Air tubes and a cable reach the moving lift of a wafer load port through a drag chain, and this part ties the chain's moving end to the lift's plate. Taking the plate's front face, its left edge and its mid-height as datum, the chain's end piece sits on a surface 79.2 mm in front of the plate that looks back toward it, centred 33 mm outside the left edge; the end piece is 39.4 mm wide and 26 mm high, with two 3.4 mm holes 11 mm apart across its width. For this part's screws the plate has two M4 threads at its mid-height, 18 and 32 mm inside the left edge. The lift travels 360 mm vertically at up to 200 mm/s; the chain weighs 115 g, and with the stiffness of its lines 5 N up or down should be allowed for. It works in dry room air below the wafers, where flaking paint is unwelcome, and 400 are needed a year.

The chain's end hangs 79 mm in front of the plate and 33 mm to its side, under a light load. A strip of stainless 304, 2 mm thick, laser cut and folded twice to a Z, bridges both distances in one piece, and passivated steel has no paint to flake. The strip is 26 mm wide, as high as the chain's end, and this width stands along the travel. The 5 N bends the arm on edge and twists the foot beside its screws, which is worse: 3 x 5 N x 79 mm / (26 x 2² mm³) = 11 N/mm². The foot lies on the plate's front with two 4.5 mm holes for M4 screws, 14 mm apart, and the arm rises 2 mm inside the plate's left edge, so nothing of it stands out beside the plate there. The outer flange runs 51 mm past that edge, behind nearly the whole width of the chain's end, and has two 3.4 mm holes to match it. Both bends have 2 mm inside radius, equal to the sheet.

The part in CadQuery (millimetres):

```python
"""Chain bracket.

The lift plate's front face lies at y = -55 and looks toward -y; its left edge is at x = -112, and its mid-height at z = 0, with z up.
"""

import cadquery as cq

CLEAR = {2: 2.4, 3: 3.4, 4: 4.5, 5: 5.5, 6: 6.6, 8: 9}
CHASSIS = 2  # thickness of the sheet
BULKHEAD_T = 15
FACE_Y = -BULKHEAD_T
RAIL_15 = dict(w=15, h=15, waist=11, pitch=60, hole=4.5, head=7.5, sink=5.3, top=28, gap=4.3, wide=34, long=61.4, block=39.4, along=26, across=26, m=4, deep=5)
LIFT_PLATE_X = (-112, 100)
LIFT_PLATE_T = 12
LIFT_BACK = FACE_Y - RAIL_15["top"]
LIFT_FRONT = LIFT_BACK - LIFT_PLATE_T
CHAIN_X = -145
CHAIN_R = 48
CHAIN_LINK = 26
CHAIN_OUT = (19, 36)
CHAIN_HOLES = (-5.5, 5.5)
CHAIN_END_T = 4
CHAIN_PLAY = 0.2
CHAIN_SEAT = FACE_Y - 2 * CHAIN_R - CHAIN_OUT[0] - CHAIN_PLAY - CHAIN_END_T
CHAIN_BRACKET_SCREWS = [(-94, 0), (-80, 0)]

corner, seat = LIFT_PLATE_X[0] + CHASSIS, CHAIN_SEAT
right = CHAIN_BRACKET_SCREWS[1][0] + 8
left = CHAIN_X - CHAIN_OUT[1] / 2

bracket = (
    cq.Workplane("XY")
    .polyline([
        (right, LIFT_FRONT),
        (corner, LIFT_FRONT),
        (corner, seat),
        (left, seat),
        (left, seat - CHASSIS),
        (corner + CHASSIS, seat - CHASSIS),
        (corner + CHASSIS, LIFT_FRONT - CHASSIS),
        (right, LIFT_FRONT - CHASSIS),
    ])
    .close()
    .extrude(CHAIN_LINK / 2, both=True)
)

# bends: inside radius CHASSIS, outside radius 2 * CHASSIS
for x, y, radius in [
    (corner + CHASSIS, LIFT_FRONT - CHASSIS, CHASSIS),
    (corner, LIFT_FRONT, 2 * CHASSIS),
    (corner, seat, CHASSIS),
    (corner + CHASSIS, seat - CHASSIS, 2 * CHASSIS),
]:
    bracket = bracket.edges("|Z").edges(cq.selectors.NearestToPointSelector((x, y, 0))).fillet(radius)

screw_holes = (
    cq.Workplane("XZ", origin=(0, LIFT_FRONT, 0))
    .pushPoints(CHAIN_BRACKET_SCREWS)
    .circle(CLEAR[4] / 2)
    .extrude(CHASSIS)
)
chain_holes = (
    cq.Workplane("XZ", origin=(0, seat, 0))
    .pushPoints([(CHAIN_X + x, 0) for x in CHAIN_HOLES])
    .circle(CLEAR[3] / 2)
    .extrude(CHASSIS)
)

result = bracket.cut(screw_holes).cut(chain_holes)
```
